- Outer part of one of two parallel beams in a robot's arm. A slide hangs below; a toothed belt runs inside.
- Datum: root end, outer face, mid-height. "In" means toward the arm's middle.
- End plates at 0 and 1,903 along.
- An inner wall, 66 to 70 in, closes the beam's inner side.
- Shaft housing on the outer face, 85 along at mid-height: spigot 90, flange 180, four 5.5 mm holes at 0° and 90° on a 120 circle.
- Inside: a belt tensioner 44 high, 6 to 64 in; pulleys 83 across.
- Beneath: a rail strip 45 wide, centred 26 in.
- Belt blades rise through the underside, 52 to 62 in, and travel along it.
- Bending at the root: 1.7 kN m.
- 150 a year, for dusty halls.

The beam needs an open slot along its underside, so a closed tube would have to be slit and would spring. A folded channel has the opening from the start: 5 mm S235, laser-cut with its holes and bent twice.

The lower flange is 50 wide. It backs the rail strip and stops 2 short of the blades. The upper one is 70 wide and reaches over the inner wall for its weld. The web can hardly be thicker than 5, as the tensioner begins 6 in.

Height is what stiffens it, and 180 is also the height of the housing's flange. The channel alone sees about 28 MPa at the root, in its narrower lower flange, with the 90.6 mm shaft hole cut out; the inner wall lowers that. The hole is 0.3 clear of the spigot all round, so the housing can be aligned after welding. Its M5 threads are cut then too, one diameter deep.

CAD program (build123d, mm):

```python
"""Near beam, drawn standing on its root end. From the brief's datum, x runs in, y up and z along."""

import math
from collections import namedtuple
from build123d import *

X = (1, 0, 0)
Y = (0, 1, 0)
Z = (0, 0, 1)
NZ = (0, 0, -1)
DOWN = (Align.CENTER, Align.CENTER, Align.MAX)
PITCH = {5: 0.8, 6: 1, 8: 1.25, 10: 1.5, 12: 1.75, 16: 2}  # ISO 261, coarse
K_RADIUS = 1.25  # inside bend radius over thickness
STILE_FACE = 180
Rail = namedtuple("Rail", "length width high waist pitch count screw sink top gap block_w block_l steel_l grid deep")
LIFT_RAIL = Rail(2880, 34, 29, 25, 80, 36, 8, 12, 55, 7.5, 70, 112.4, 80, 50, 12)  # size 35
CARRIAGE_X = STILE_FACE + LIFT_RAIL.top
CARRIAGE_T = 20
Housing = namedtuple("Housing", "d thick spigot inset sunk bearing bore screw pcd sink")
ARM_HOUSING = Housing(180, 20, 90, 4, 2, "6205", 44, 5, 120, 9)
ARM_TIP = 2180
BEAM_H, BEAM_W, BEAM_T, BEAM_SOLE = 180, 70, 5, 50
ROOT_X = CARRIAGE_X + CARRIAGE_T
ROOT_T = 12
TIP_T = 10
BEAM_X, BEAM_END = ROOT_X + ROOT_T, ARM_TIP - TIP_T
SHAFT_X = 352
HUB_SCREWS = 114
ARM_HUB_X = 640


def polar(r, angle, z=None):
    point = (r * math.cos(math.radians(angle)), r * math.sin(math.radians(angle)))
    return point if z is None else (*point, z)


def ring(pcd, count, z=None, start=0):
    return [polar(pcd / 2, start + 360 * k / count, z) for k in range(count)]


def pair(spacing, middle=0):
    return (middle - spacing / 2, middle + spacing / 2)


def at(x, y, z, up=Z, right=None):
    """The place whose z points along up and whose x points along right."""
    return Plane((x, y, z), right or (Y if abs(up[0]) > 0.99 else X if abs(up[2]) > 0.99 or not up[0] else Z), up).location


Holes = namedtuple("Holes", "kind d points depth way blind sink pitch", defaults=(NZ, False, None, None))


def tapped(screw, points, depth, way=NZ, blind=False, pitch=None):
    return Holes("tap", screw, points, depth, way, blind, pitch=pitch or PITCH[screw])


def core_size(row):
    """The drill of a row, and how deep its full diameter goes."""
    if row.kind == "tap":
        return round(row.d - row.pitch + 0.01, 1), row.depth + 3 * row.pitch * row.blind
    return round(row.d - 0.2 if row.d <= 13 else row.d - 0.5, 1) if row.kind == "ream" else row.d, row.depth


def drill(table):
    """Cuts a hole table into the piece that is being built."""
    for row in table:
        core, deep = core_size(row)
        with Locations(*[at(*p, tuple(-v for v in row.way)) for p in row.points]):
            Cylinder(row.d / 2, row.depth, align=DOWN, mode=Mode.SUBTRACT)
            if row.sink:
                Cylinder(row.sink[0] / 2, row.sink[1], align=DOWN, mode=Mode.SUBTRACT)
            if row.blind:
                Cylinder(core / 2, deep, align=DOWN, mode=Mode.SUBTRACT)
                with Locations((0, 0, -deep)):
                    Cone(0, core / 2, 0.3 * core, align=DOWN, mode=Mode.SUBTRACT)


def folded(path, thick, radius=None, plane=Plane.XY):
    """The section of a bent sheet. path: its corners on one face; the metal lies to the left of the way."""
    radius = radius or K_RADIUS * thick
    ways = [(Vector(b) - Vector(a)).normalized() for a, b in zip(path, path[1:])]
    lefts = [Vector(-w.Y, w.X) for w in ways]
    with BuildSketch(plane) as section:
        with BuildLine():
            ends = []
            for off in (0, thick):
                here = first = Vector(path[0]) + lefts[0] * off
                for k, corner in enumerate(path[1:-1]):
                    turn = math.atan2(ways[k].cross(ways[k + 1]).Z, ways[k].dot(ways[k + 1]))
                    back = (radius + thick * (turn > 0)) * math.tan(abs(turn) / 2)
                    start, stop = Vector(corner) - ways[k] * back + lefts[k] * off, Vector(corner) + ways[k + 1] * back + lefts[k + 1] * off
                    Line(here, start)
                    TangentArc(start, stop, tangent=ways[k])
                    here = stop
                ends.append((first, Vector(path[-1]) + lefts[-1] * off))
                Line(here, ends[-1][1])
            for a, b in zip(*ends):
                Line(a, b)
        make_face()
    return section.sketch


BEAM_L = BEAM_END - BEAM_X


def beam_path(side):
    return [(side * x, y) for x, y in ((-BEAM_SOLE, -BEAM_H / 2), (0, -BEAM_H / 2), (0, BEAM_H / 2), (-BEAM_W, BEAM_H / 2))][::side]


def beam_holes(side):
    taps = [(0, y, SHAFT_X - BEAM_X + z) for y, z in ring(ARM_HOUSING.pcd, 4)] + [(0, 0, x - BEAM_X) for x in pair(HUB_SCREWS, ARM_HUB_X) if side > 0]
    return [tapped(ARM_HOUSING.screw, taps, BEAM_T, (-side, 0, 0)), Holes("plain", ARM_HOUSING.spigot + 0.6, [(0, 0, SHAFT_X - BEAM_X)], BEAM_T, (-side, 0, 0))]


side = -1

with BuildPart() as channel:
    extrude(folded(beam_path(side), BEAM_T), BEAM_L, Z)
    drill(beam_holes(side))

result = channel.part
```
